The horn is the lever on a hobby servo's output; the modeller hooks a control rod to it.

Heights from the lower end of the output spline:

- Spline: 23 teeth, 5.8 mm across and 5.2 mm at the roots at its lower end, 3.5 mm long, narrowing upward by 0.5 degrees a side. The horn must come off by hand tools, yet have no play.
- A 2.6 mm screw with a 6.3 mm head holds it down from above.
- Rods are fitted at radii from about 8 to 12 mm, on either side or at right angles. Modellers drill their own holes.
- 0.5 N m at stall: 50 N on a rod at 10 mm.
- A fixed turret ends 1 mm below.
- Height with the screw's head: 8 mm at most.
- 100,000 a year, used in the open and knocked about.

Knocks and home drilling ask for a tough material, so the horn is moulded in unfilled nylon.

Four arms give the rod directions: two span 30.5 mm and two 27 mm. They taper in width, and in thickness from 2.5 to 1.7 mm, as the bending falls off outward. Drill marks underneath start at 7 mm radius and follow every 2 mm, out to 13 mm on the long arms. A rod there pulls 38.5 N at stall, which bends the arm at the hub with 38.5 x 8.7 = 335 N mm, or about 14 MPa.

The hub is 8.6 mm across, leaving 1.4 mm round the spline. Its socket is 0.04 mm smaller than the spline, for a push fit without play. Shared by 23 teeth, the stall torque puts only 8 N on each. The screw's head sits in a shallow seat, and the whole stands 6.2 mm high with it.

The part in CadQuery (millimetres):

```python
"""Horn."""

from math import acos, atan2, cos, hypot, pi, sin
import cadquery as cq

DRAFT = 0.5
SLIP = 0.05  # margin in picking the edges that lie outside the hub
SPLINE_TEETH, SPLINE_D, SPLINE_ROOT, SPLINE_L = 23, 5.8, 5.2, 3.5
Z_HORN, Z_HORN_TOP, HORN_T, HORN_TIP_T, HUB_D = 38, 43.1, 2.5, 1.7, 8.6
LONG_SPAN, SHORT_SPAN, ARM_TIP_R, ARM_ROOT = 30.5, 27, 2.4, 3.9
ARM_FILLET, HORN_EDGE = 2, 0.3
HORN_SEAT_D, HORN_SEAT_DEPTH = 6.6, 0.3
SPLINE_GRIP = 0.04  # the socket is so much smaller than the spline: a push fit without play
MARK_D, MARK_FIRST, MARK_PITCH, MARK_EDGE = 1.0, 7, 2, 2  # drill marks under the arms, and the least way from one to the tip
HORN_SCREW = (2.6, 8, 0.9, 6.3, 1.4)
CLEAR = 0.2  # of the screw's hole, over the screw's diameter


def polar(radius, angle):
    return radius * cos(angle), radius * sin(angle)


def serration(count, root, tip):
    """The corners of the outline of a spline or a straight knurl, between two diameters."""
    step = 2 * pi / count
    tooth = ((root, -0.38), (tip, -0.12), (tip, 0.12), (root, 0.38))
    return [polar(d / 2, (k + part) * step) for k in range(count) for d, part in tooth]


top = Z_HORN_TOP - Z_HORN
under = top - HORN_T

# Two long and two short arms, each tapering from the root to a round tip
outline = cq.Workplane("XY", origin=(0, 0, under)).moveTo(ARM_ROOT, -ARM_ROOT)
for span, c, s in ((LONG_SPAN, 1, 0), (SHORT_SPAN, 0, 1), (LONG_SPAN, -1, 0), (SHORT_SPAN, 0, -1)):
    reach = span / 2 - ARM_TIP_R
    lean = atan2(ARM_ROOT, ARM_ROOT - reach) - acos(ARM_TIP_R / hypot(reach - ARM_ROOT, ARM_ROOT))
    x, y = polar(ARM_TIP_R, lean)
    start, tip, end, root = [
        (u * c - v * s, u * s + v * c)
        for u, v in ((reach + x, -y), (reach + ARM_TIP_R, 0), (reach + x, y), (ARM_ROOT, ARM_ROOT))
    ]
    outline = outline.lineTo(*start).threePointArc(tip, end).lineTo(*root)
outline = outline.close()
roots = outline.vertices(cq.selectors.BoxSelector((-4, -4, 0), (4, 4, top))).vals()
arms = outline.val().fillet2D(ARM_FILLET, roots)
body = (
    cq.Workplane("XY", origin=(0, 0, under))
    .add(arms)
    .toPending()
    .extrude(HORN_T, taper=2 * DRAFT)
)

# the arms grow thinner toward their tips
fall = (HORN_T - HORN_TIP_T) * (LONG_SPAN - HUB_D / 2) / (LONG_SPAN / 2 - HUB_D / 2)
thinning = (
    cq.Workplane("XZ")
    .polyline([(HUB_D / 2, top), (LONG_SPAN, top - fall), (LONG_SPAN, top + 1), (HUB_D / 2, top + 1)])
    .close()
    .revolve(360, (0, 0, 0), (0, 1, 0))
    .rotate((0, 0, 0), (0, 0, 1), 45)
)
body = body.cut(thinning)
crown = body.faces("%CONE").faces(cq.selectors.AreaNthSelector(-1))
body = (
    crown.edges()
    .filter(lambda e: min(hypot(p.x, p.y) for p in (e.startPoint(), e.endPoint())) > HUB_D / 2 + SLIP)
    .fillet(HORN_EDGE)
)

# Hub, splined socket and screw seat
hub = cq.Workplane("YX", origin=(0, 0, under)).circle(HUB_D / 2).extrude(under, taper=2 * DRAFT)
body = (
    body.union(hub)
    .edges(cq.selectors.BoxSelector((-1, -1, -1), (1, 1, under + 0.1)))
    .fillet(HORN_EDGE)
)
socket = (
    cq.Workplane("XY")
    .polyline(serration(SPLINE_TEETH, SPLINE_ROOT - SPLINE_GRIP, SPLINE_D - SPLINE_GRIP))
    .close()
    .extrude(SPLINE_L, taper=DRAFT)
)
body = body.cut(socket).cut(
    cq.Workplane(obj=cq.Solid.makeCone(SPLINE_D / 2 + 0.1, SPLINE_ROOT / 2 - 0.1, 0.5))
)
body = (
    body.faces(">Z")
    .workplane(origin=(0, 0, top))
    .cboreHole(HORN_SCREW[0] + CLEAR, HORN_SEAT_D, HORN_SEAT_DEPTH)
)

# Drill marks for the linkage
places = []
for span, c, s in ((LONG_SPAN, 1, 0), (SHORT_SPAN, 0, 1)):
    for radius in range(MARK_FIRST, int(span / 2 - MARK_EDGE) + 1, MARK_PITCH):
        places += [(radius * c, radius * s), (-radius * c, -radius * s)]
mark = cq.Solid.makeCone(MARK_D / 2, MARK_D / 8, MARK_D / 2)
marks = (
    cq.Workplane("XY", origin=(0, 0, under))
    .pushPoints(places)
    .eachpoint(lambda loc: mark.moved(loc), True)
)

result = body.cut(marks)
```
